To centre a laser head's nozzle, a hand screw pushes a sliding aluminium block 3 mm each way from its middle position, against springs and a seal that resist with up to 113 N. Along the screw's axis, measured from the nozzle's, the block's flat face lies at 25 mm in the middle position, and a fixed brass bush has an M5 x 0.5 thread from 33.5 to 44.5 mm and ends at 46 mm. It is set by fingers, or by a hexagon key where space is tight, in a workshop with metal dust, and the yearly need is 150.

The length follows from the travel. With 25 mm under the knob, the knob stands 4 mm off the bush in the middle position and still 1 mm off when screwed in by 3 mm. The whole 11 mm of the bush stays engaged at both ends.

At 0.5 mm a turn the screw sets finely. With friction of 0.15 in the thread and at the tip, 113 N needs 113 × 0.63 mm = 0.07 N·m, or 10 N at the rim of the 14 mm knob, which fingers manage. A 5 mm hexagon socket, 4 mm deep, takes a key.

The end is a 4 mm flat with a 45° chamfer, so it slides on the block's face without digging in and starts easily in the bush.

It is turned in one piece from 42CrMo4, the socket is broached, and then it is hardened for the rubbing tip and nickel-plated.

The part in build123d (millimetres):

```python
"""X adjuster."""

import math
from typing import NamedTuple
from build123d import *

POINT_ANGLE = 140  # of the drills
KNOB_D = 14
KNOB_H = 9
KNOB_SOCKET = 5
KNOB_SOCKET_DEPTH = 4
X_ADJUSTER_L = 25
WAYS = {"+X": (1, 0, 0), "-X": (-1, 0, 0), "+Y": (0, 1, 0), "-Y": (0, -1, 0), "+Z": (0, 0, 1), "-Z": (0, 0, -1)}


class Holes(NamedTuple):
    """Like holes in one face. side: the way it looks; level: its coordinate; at: centres on the other two axes."""
    name: str
    side: str
    level: float
    at: list
    d: float
    depth: float
    through: bool = False
    thread: tuple = None  # major diameter, pitch, depth
    sink: tuple = None  # counterbore: diameter, depth
    reamed: bool = False
    flat: bool = False  # springs and screw heads stand on flat floors

    def mouths(self):
        k = "XYZ".index(self.side[1])
        return [Vector(*p[:k], self.level, *p[k:]) for p in self.at]

    def seats(self, lift=0.0):
        """Where a screw's head or a fitting bears, z pointing out of the hole."""
        way = Vector(WAYS[self.side])
        return [Plane(p + way * (lift - (self.sink[1] if self.sink else 0)), z_dir=way).location for p in self.mouths()]


def cone_height(d0, d1, angle):
    return (d1 - d0) / 2 / math.tan(math.radians(angle))


def table(*sets):
    return {holes.name: holes for holes in sets}


DOWN = (Align.CENTER, Align.CENTER, Align.MAX)


def point_length(d):
    return d / 2 / math.tan(math.radians(POINT_ANGLE / 2))


def drill(sets):
    """Cuts each set of holes: drilling and point, thread at its major diameter, counterbore, lead-in."""
    for holes in sets.values():
        way = Vector(WAYS[holes.side])
        mouths = [Plane(p, z_dir=way).location for p in holes.mouths()]
        with Locations(*mouths):
            Cylinder(holes.d / 2, holes.depth, align=DOWN, mode=Mode.SUBTRACT)
            if holes.thread:
                Cylinder(holes.thread[0] / 2, holes.thread[2], align=DOWN, mode=Mode.SUBTRACT)
            if holes.sink:
                Cylinder(holes.sink[0] / 2, holes.sink[1], align=DOWN, mode=Mode.SUBTRACT)
            if holes.reamed:
                Cone(holes.d / 2 - 0.1, holes.d / 2 + 0.3, 0.4, align=DOWN, mode=Mode.SUBTRACT)
            if not holes.through and not holes.flat:
                with Locations((0, 0, -holes.depth)):
                    if holes.reamed:
                        Cylinder(holes.d / 2 - 0.1, 1, align=DOWN, mode=Mode.SUBTRACT)
                    with Locations((0, 0, -holes.reamed)):
                        d = holes.d - 0.2 * holes.reamed
                        Cone(0, d / 2, point_length(d), align=DOWN, mode=Mode.SUBTRACT)


def turn(profile, mode=Mode.ADD):
    """Revolves (diameter, z) points about z."""
    with BuildSketch(Plane.XZ) as section:
        Polygon(*[(d / 2, z) for d, z in profile], align=None)
    revolve(section.sketch, Axis.Z, mode=mode)


def prism(across, sides, z0, z1, mode=Mode.ADD, plane=Plane.XY, rotation=0):
    with BuildSketch(plane.offset(z0)) as outline:
        RegularPolygon(across / 2, sides, major_radius=False, rotation=rotation)
    extrude(outline.sketch, amount=z1 - z0, mode=mode)


def groove(d, z0, z1):
    """A groove or thread relief in a turned piece's outside, down to d."""
    turn([(d, z0), (d + 8, z0), (d + 8, z1), (d, z1)], Mode.SUBTRACT)


class FineScrew(NamedTuple):
    """An M5 x 0.5 screw with a round head and a key socket; the head's underside is z = 0."""
    d: float
    length: float
    head: float = KNOB_H
    key: float = KNOB_SOCKET
    socket: float = KNOB_SOCKET_DEPTH
    tip: float = 4
    tip_angle: float = 45
    relief: tuple = None

    def profile(self):
        """From the tip to the head's top."""
        point = cone_height(self.tip, 5, self.tip_angle)
        return [(self.tip, -self.length), (5, point - self.length), (5, 0), (self.d - 1, 0), (self.d, 0.5), (self.d, self.head - 0.5), (self.d - 1, self.head)]

    def drilled(self):
        """The socket's drilling, with chip room under the broach."""
        return self.socket + 0.3 * self.key


X_ADJUSTER = FineScrew(KNOB_D, X_ADJUSTER_L)
sizes = X_ADJUSTER

with BuildPart() as screw:
    turn([(0, -sizes.length), *sizes.profile(), (0, sizes.head)])
    if sizes.relief:
        groove(*sizes.relief)
    drill(table(Holes("socket", "+Z", sizes.head, [(0, 0)], sizes.key, sizes.drilled())))
    prism(sizes.key, 6, sizes.head - sizes.socket, sizes.head, Mode.SUBTRACT)

result = screw.part
```
